Inside a drone's rotor pod, a lying motor must turn an upright shaft 5.33 times slower. Heights are in mm above the pod's rim. The motor carries a nylon pinion of nine teeth, module 0.3, 20°, shifted by 0.3, with its axis at z 5.6 and its teeth between 6.3 and 9.3 from the shaft's axis. The shaft has a knurl 2.1 over its crests from z 4.9 to 9.25, with a collar directly above. A bush ends at z 3.7 and needs 0.2 of end play. The pod leaves 17 across. Full throttle is 5.4 mN·m at 7,700 rpm, dry and without service. Supply 400,000 a year.

The ratio and the nine-tooth pinion call for 48 teeth. They face downward onto the pinion, as a crown gear.

The tooth form sets the ring's width. Inside a radius of 6.77 mm the pinion's involute has nothing to mesh with, and outward the tooth crests thin, to 0.13 mm at 7.8. The teeth therefore run from 7.0 to 7.8 mm. The load there is small: 5.4 mN·m / 7.4 mm = 0.7 N. Backlash is 0.1 mm.

Acetal runs dry against nylon and moulds such fine teeth cleanly. The parting lies at the top of the spokes, so one mould half holds all the teeth.

Six spokes, 1.2 × 1 mm, join the rim to the hub and save weight. The hub fills the height from z 3.75 to the collar, giving a long grip on the knurl, which cuts 0.05 mm a side into the 2 mm bore.

The hub ends 0.05 mm above the bush, because 0.2 mm of end play is more than the teeth allow. At 7.8 mm their flanks slope by 29.8°, so the backlash of 0.05 mm a side is gone after a drop of 0.05 / tan 29.8° = 0.09 mm, and the crests clear the pinion's roots by only 0.12 mm: with 0.2 mm, a gear pressed from above would land on the pinion and not on the bush. With 0.05 mm the hub lands first, and the teeth have 0.04 mm of drop to spare.

The 0.2 mm asked for is therefore missed, and can't be had with these teeth. It would take 0.2 × tan 29.8° = 0.115 mm of backlash a side and crests shorter by the missing 0.08 mm, with nothing to spare. Over their whole width such teeth would still keep about 1.2 pairs in contact when the collar runs on the upper bush, 0.05 mm higher, but at 7.8 mm their crests would thin from 0.13 to 0.09 mm, which is weaker and harder to mould. As drawn, the shaft has 0.05 + 0.05 = 0.1 mm of play in all, which errors in the moulded bush seats could use up. The lead engineer must choose between accepting this, thinning the teeth, and freeing the ratio and the pinion for deeper teeth.

The model, in CadQuery:

```python
"""Crown gear."""

import math
import cadquery as cq

MOTOR_Z = 5.6
MODULE = 0.3
PINION_TEETH = 9
GEAR_TEETH = 48
SHIFT = 0.3
BACKLASH = 0.1
TEETH_IN, TEETH_OUT, GEAR_RIM_IN, GEAR_WEB, GEAR_TOP, GEAR_HUB_D = 7, 7.8, 6.5, 7.9, 8.9, 4.4
BUSH_LENGTH = 2
LOWER_BUSH = 1.7
UPPER_BUSH = 10
THRUST_THICK = 0.7
FLOAT_UP, FLOAT_DOWN = 0.05, 0.05  # running, the shaft's collar bears on the upper bush; pressed from above, the gear's hub meets the lower one before its teeth meet the pinion
GEAR_HUB = (LOWER_BUSH + BUSH_LENGTH + FLOAT_DOWN, UPPER_BUSH - FLOAT_UP - THRUST_THICK)
GEAR_KNURL_D = 2.1
KNURL_BITE = 0.1


def both(half):
    """A symmetric outline from its half."""
    return [*half, *[(-x, y) for x, y in reversed(half) if x > 0]]


def turned(profile):
    """A half section (radius, z), revolved about an upright axis."""
    return cq.Workplane("YZ").polyline(profile).close().revolve(360, (0, 0), (0, 1))


def bore(d, z0, z1, lead):
    """A hole from its mouth at z0, with a lead-in."""
    return turned([(0, z0), (d / 2 + lead, z0), (d / 2, z0 + math.copysign(lead, z1 - z0)), (d / 2, z1), (0, z1)])


PINION_R, GEAR_RATIO = MODULE * PINION_TEETH / 2, GEAR_TEETH / PINION_TEETH
PRESSURE = math.radians(20)
BASE_R, TIP_R, ROOT_R = PINION_R * math.cos(PRESSURE), PINION_R + MODULE * (1 + SHIFT), PINION_R - MODULE * (1.25 - SHIFT)
BASE_HALF_ANGLE = (math.pi / 2 + 2 * SHIFT * math.tan(PRESSURE)) / PINION_TEETH + math.tan(PRESSURE) - PRESSURE

tip, root = ROOT_R + 0.4 * MODULE, TIP_R + 0.4 * MODULE
sections = []
for radius in (TEETH_IN, (TEETH_IN + TEETH_OUT) / 2, TEETH_OUT):  # at each radius a tooth is the rack that meshes with the pinion
    angle = math.acos(BASE_R * GEAR_RATIO / radius)
    half = [math.pi * radius / GEAR_TEETH - BASE_R * (BASE_HALF_ANGLE + angle) / math.cos(angle) + h * math.tan(angle) - BACKLASH / 2 for h in (tip, root)]
    points = both([(half[0], MOTOR_Z + tip), (half[1], MOTOR_Z + root)])
    sections.append(cq.Wire.makePolygon([cq.Vector(radius, y, z) for y, z in points], close=True))
tooth = cq.Solid.makeLoft(sections, True)
teeth = (
    cq.Workplane("XY")
    .polarArray(0, 180 / GEAR_TEETH, 360, GEAR_TEETH)
    .eachpoint(lambda loc: tooth.moved(loc))
)

rim = turned([(GEAR_RIM_IN, MOTOR_Z + root), (TEETH_OUT + 0.1, MOTOR_Z + root), (TEETH_OUT + 0.1, GEAR_TOP), (GEAR_RIM_IN, GEAR_TOP)])
spokes = (
    cq.Workplane("XY", origin=(0, 0, GEAR_WEB))
    .polarArray(4.4, 0, 360, 6)
    .rect(5.2, 1.2)
    .extrude(GEAR_TOP - GEAR_WEB)
)
hub, (low, top) = GEAR_HUB_D / 2, GEAR_HUB
boss = turned([(0, low), (hub - 0.3, low), (hub, GEAR_WEB), (hub, GEAR_TOP), (hub - 0.3, top), (0, top)])

result = (
    rim.union(teeth)
    .union(spokes)
    .union(boss)
    .cut(bore(GEAR_KNURL_D - KNURL_BITE, top, low, 0.2))
)
```
